When the transformer tank is under pressure, the foot of its end wall pushes the top of the pan's end plate outward. We need a stiffener inside the pan, lying level just below its upper edge, to hold that plate.

Take the middle of the end plate's inner face as datum. The plate is 6 mm thick, and the pan's sides, also 6 mm, stand 269 to each side of the middle. An upright seam runs down each corner and must stay free.

At the type test the push is about 17 kN, spread evenly over the width: 44 kPa, oil head included, on 0.55 x 0.72 m.

The core is lowered past this place. Its clamps come within 39 mm of the end plate, and reach out to 183 each side of the middle. The part lives in mineral oil at up to 100 °C. Two per tank, 400 a year.

A straight bar across the end plate would be held only by the plate's corners. Its middle would then carry a moment of about wL²/8. If the bar turns the corners and is welded to the pan's sides, the ends are held too, and with fully stiff corners the middle falls to wL²/24, a third.

So the rib is a flat U, cut in one piece from 10 mm S235 plate. Cutting gives the corners without a joint where the moment is largest.

- **Middle:** 22 mm deep, which leaves about 17 to the passing clamps.
- **Haunches:** they deepen toward the corners from about 180 off the middle, where the clamps end, with a 20 mm radius.
- **Arms:** they run 125 mm along each side and taper to 12 at the tips, where little load is left.
- **Corners:** cut off by 8 x 8 to clear the upright seams.

The sides do give a little, so the 35 kPa test has to confirm the stiffness.

The model, in CadQuery:

```python
"""Pan end rib. Lies inside the pan's end, on y = 0, and reaches round both corners"""

import cadquery as cq

TANK_W = 550
PAN_T = 6
END_RIB_T = 10
END_RIB_W = 22
END_RIB_ARM = 125
END_RIB_HAUNCH = 80
END_RIB_TIP = 12
END_RIB_SNIPE = 8

x = TANK_W / 2 - PAN_T
half = [(x - END_RIB_HAUNCH, -END_RIB_W), (x - END_RIB_TIP, -END_RIB_ARM), (x, -END_RIB_ARM), (x, -END_RIB_SNIPE), (x - END_RIB_SNIPE, 0)]

result = (
    cq.Workplane("XY")
    .polyline(half + [(-u, v) for u, v in reversed(half)])
    .close()
    .extrude(END_RIB_T)
    .edges("|Z")
    .filter(lambda e: abs(e.Center().y + END_RIB_W) < 0.01)
    .fillet(2 * END_RIB_T)
)
```
